Each rotor of a spraying drone, with its motor and speed controller, sits on the end of a carbon arm. This part holds them there. Datum: the tube's axis under the rotor; x runs outward, z up.

- Tube: 40 mm, ending at x = 28.5 mm. It has a 26 mm hole on top at x = -24 for the leads, and 3.1 mm holes through both sides at x = -9 and 5.
- Controller: flat underside 58 mm wide, above the tube, with M3 threads at x = ±34, y = ±25.5 mm. A plug on the leads needs a 24 mm hole.
- Lamp lens: face at x = 42 mm, with a 39.6 mm spigot 12 mm long and a screw into it from each side at x = 36.
- On rear arms, an 8 mm hose and a 4 mm lead turn down between x = 29 and 42, and another part ends at x = -44.
- Thrust 210 N, motor torque 9 N·m; the rotor must stay level.
- 6,000 a year, outdoors.

A slit clamp grips the tube without a large hole for a bolt, and its section is the same all along. So I extrude it in 6063-T6, saw it to 84 mm, mill the openings and anodise it.

The ring is 2.5 mm thick round the tube. A neck carries a flat top, 58 mm wide and 3 mm thick, for the controller. Under the tube, two 5.5 mm ears stand either side of a 2 mm slit. Three M4 screws close them, threaded into one ear so that no nuts are needed.

Friction alone might let the rotor tilt, so M3 set screws through the ring enter the tube's side holes and fix its level.

A 24 mm hole in the top passes the plug. It is smaller than the tube's hole, so the leads touch smooth aluminium and not cut carbon. The ring runs on past the tube's end to take the lens. There a 9.5 mm notch underneath lets hose and lead out.

CAD program (build123d, mm):

```python
"""Motor mount."""

from math import radians, tan
from build123d import *

CLEAR = {3: 3.4, 4: 4.5, 5: 5.5, 6: 6.6}  # ISO 273 clearance holes
TUBE_D = 40
MOUNT_HALF, MOUNT_D, MOUNT_TOP, MOUNT_FLANGE, MOUNT_W = 42, 45, 23, 3, 58
SLIT, EAR_OUT, EAR_BOTTOM, FOOT_OUT, FOOT_T = 2, 6.5, -35, 12, 2
EAR_SPAN, FOOT_SPAN, EAR_ROOT_Z = (-36, 28), (-28, 24), -21.5
CLAMP_SCREWS, CLAMP_SCREW_Z = (-22, -3, 16), -27
FLUTE_X, FLUTE_W, FLUTE_H, FLUTE_FLOOR = (-23, 19), 5.5, 15, 21
MOUNT_PIN_X, LENS_SCREW_X = (-9, 5), 36
ESC_SCREWS = [(x, y) for x in (-34, 34) for y in (-25.5, 25.5)]
FOOT_NOTCH_X, FOOT_NOTCH_W, FOOT_NOTCH_Y = (-14, 10), 4.763, 11
LEAD_X = -24
LEAD_HOLE = 24
HOSE_NOTCH_X, HOSE_NOTCH_W = 34, 9.525  # the spray hose and the disc motor's lead turn down and back here


def rod(start, way, d, length, draft=0):
    """A round bar or hole; with draft it narrows on its way."""
    plane = Plane(start, z_dir=way)
    return Solid.make_cone(d / 2, d / 2 - length * tan(radians(draft)), length, plane) if draft else Solid.make_cylinder(d / 2, length, plane)


def block(x0, x1, y0, y1, z0, z1):
    return Solid.make_box(x1 - x0, y1 - y0, z1 - z0, Plane((x0, y0, z0)))


def split_ring(extra, slit):
    """The section of a slit clamp on the arm tube, with its ears and the outline that it carries."""
    with BuildSketch() as section:
        Circle(MOUNT_D / 2)
        Polygon((-EAR_OUT, 0), (-EAR_OUT, EAR_BOTTOM + FOOT_T), (EAR_OUT, EAR_BOTTOM + FOOT_T), (EAR_OUT, 0), align=None)
        for outline in extra:
            Polygon(*outline, align=None)
        Circle(TUBE_D / 2, mode=Mode.SUBTRACT)
        if slit:
            Rectangle(SLIT, -EAR_BOTTOM + 1, align=(Align.CENTER, Align.MAX), mode=Mode.SUBTRACT)
    return section.sketch


def mount_section(slit=True):
    top, under = MOUNT_TOP, MOUNT_TOP - MOUNT_FLANGE
    return split_ring([[(-17, 12), (17, 12), (17, under), (MOUNT_W / 2, under), (MOUNT_W / 2, top), (-MOUNT_W / 2, top), (-MOUNT_W / 2, under), (-17, under)],
                       [(-FOOT_OUT, EAR_BOTTOM), (FOOT_OUT, EAR_BOTTOM), (FOOT_OUT, EAR_BOTTOM + FOOT_T), (-FOOT_OUT, EAR_BOTTOM + FOOT_T)]], slit)


def ear_holes(xs):
    """A clearance hole in the -Y ear and an M4 thread in the other."""
    return [hole for x in xs for hole in (rod((x, 0, CLAMP_SCREW_Z), (0, -1, 0), CLEAR[4], EAR_OUT), rod((x, 0, CLAMP_SCREW_Z), (0, 1, 0), 4, EAR_OUT))]


with BuildPart() as mount:
    with BuildSketch(Plane.YZ):
        add(mount_section())
    extrude(amount=MOUNT_HALF, both=True)
    for (x0, x1), z in ((EAR_SPAN, EAR_ROOT_Z), (FOOT_SPAN, EAR_BOTTOM + FOOT_T + 2)):
        add([block(-50, x0, -20, 20, -40, z), block(x1, 50, -20, 20, -40, z)], mode=Mode.SUBTRACT)
    for side in (1, -1):
        with BuildSketch(Plane.XZ.offset(side * FLUTE_FLOOR)):
            with Locations(*[(x, 0) for x in FLUTE_X]):
                SlotOverall(FLUTE_H, FLUTE_W, rotation=90)
        extrude(amount=side * 5, mode=Mode.SUBTRACT)
    with BuildSketch():
        with Locations((MOUNT_HALF, 0)):
            SlotCenterToCenter(2 * (MOUNT_HALF - HOSE_NOTCH_X), HOSE_NOTCH_W)
    extrude(amount=EAR_BOTTOM, mode=Mode.SUBTRACT)
    with BuildSketch(Plane.XY.offset(EAR_BOTTOM)):
        with Locations(*[(x, side * FOOT_OUT) for x in FOOT_NOTCH_X for side in (1, -1)]):
            SlotCenterToCenter(2 * (FOOT_OUT - FOOT_NOTCH_Y), FOOT_NOTCH_W, rotation=90)
    extrude(amount=FOOT_T, mode=Mode.SUBTRACT)
    add(ear_holes(CLAMP_SCREWS), mode=Mode.SUBTRACT)
    add([rod((x, -MOUNT_D, 0), (0, 1, 0), d, 2 * MOUNT_D) for x, d in (*((x, 3) for x in MOUNT_PIN_X), (LENS_SCREW_X, CLEAR[3]))], mode=Mode.SUBTRACT)
    add([rod((x, y, MOUNT_TOP), (0, 0, -1), CLEAR[3], MOUNT_FLANGE) for x, y in ESC_SCREWS], mode=Mode.SUBTRACT)
    add(rod((LEAD_X, 0, 0), (0, 0, 1), LEAD_HOLE, MOUNT_TOP), mode=Mode.SUBTRACT)

result = mount.part
```
